Inside the robot's neck, a spindle carries the turning head on two ball bearings, 40 x 68 x 15 mm. This part keeps their inner rings apart.

The bearings' facing sides are 26 mm apart. A second spacer of exactly that length stands between the outer rings; its bore is 62 mm. The two lengths must agree, or the bearings bind or rattle. The spindle's seat is 40.0 mm. The inner rings' side faces reach out to 49 mm in diameter, and beyond that are the seals, which must not be touched.

A nut on the spindle clamps the whole stack with up to 5 kN. Spindle, housing and outer spacer are aluminium. The neck is dry inside but goes through the full range of outdoor temperatures. One a robot, 60 a year.

Length matters most here, and it has to stay equal to the outer spacer's in heat and cold. I therefore use aluminium as well, 6061-T6, turned from tube and anodised. A steel sleeve would grow by only about half as much as its neighbours.

It is a plain sleeve, 26 mm long. The bore is 40.1 mm, which slides over the 40 mm seat without rocking. The outside is 46 mm: that keeps it 1.5 mm inside the edge of the inner rings, clear of the seals, and 8 mm from the outer spacer.

The edges have 0.3 mm chamfers, so no burr can hold the faces off the rings. About 318 mm² of end face remains, but the inner rings' bore corners are rounded by up to 1.5 mm, so the rings touch it only from 43 mm in diameter outward. That leaves about 167 mm², and 5,000 N on it gives 30 MPa, far below what the alloy bears.

Both ends are alike, so it can go on either way round.

CAD program (build123d, mm):

```python
"""Neck inner spacer."""

from functools import cache
from build123d import *

LEAD = 0.5  # lead-in chamfer
NECK_BEARING = (40, 68, 15)
NECK_SPACER = 26


def turned(profile):
    """A round piece about z from its half section of (radius, z) corners."""
    with BuildPart() as piece:
        with BuildSketch(Plane.XZ):
            Polygon(*profile, align=None)
        revolve(axis=Axis.Z)
    return piece.part


def sleeve_profile(outside, inside, length, lead=LEAD):
    r, b = outside / 2, inside / 2
    return [(b + lead, 0), (r - lead, 0), (r, lead), (r, length - lead), (r - lead, length), (b + lead, length), (b, length - lead), (b, lead)]


@cache
def make_spacer(outside, inside, length):
    return turned(sleeve_profile(outside, inside, length, 0.3))


result = make_spacer(NECK_BEARING[0] + 6, NECK_BEARING[0] + 0.1, NECK_SPACER)
```
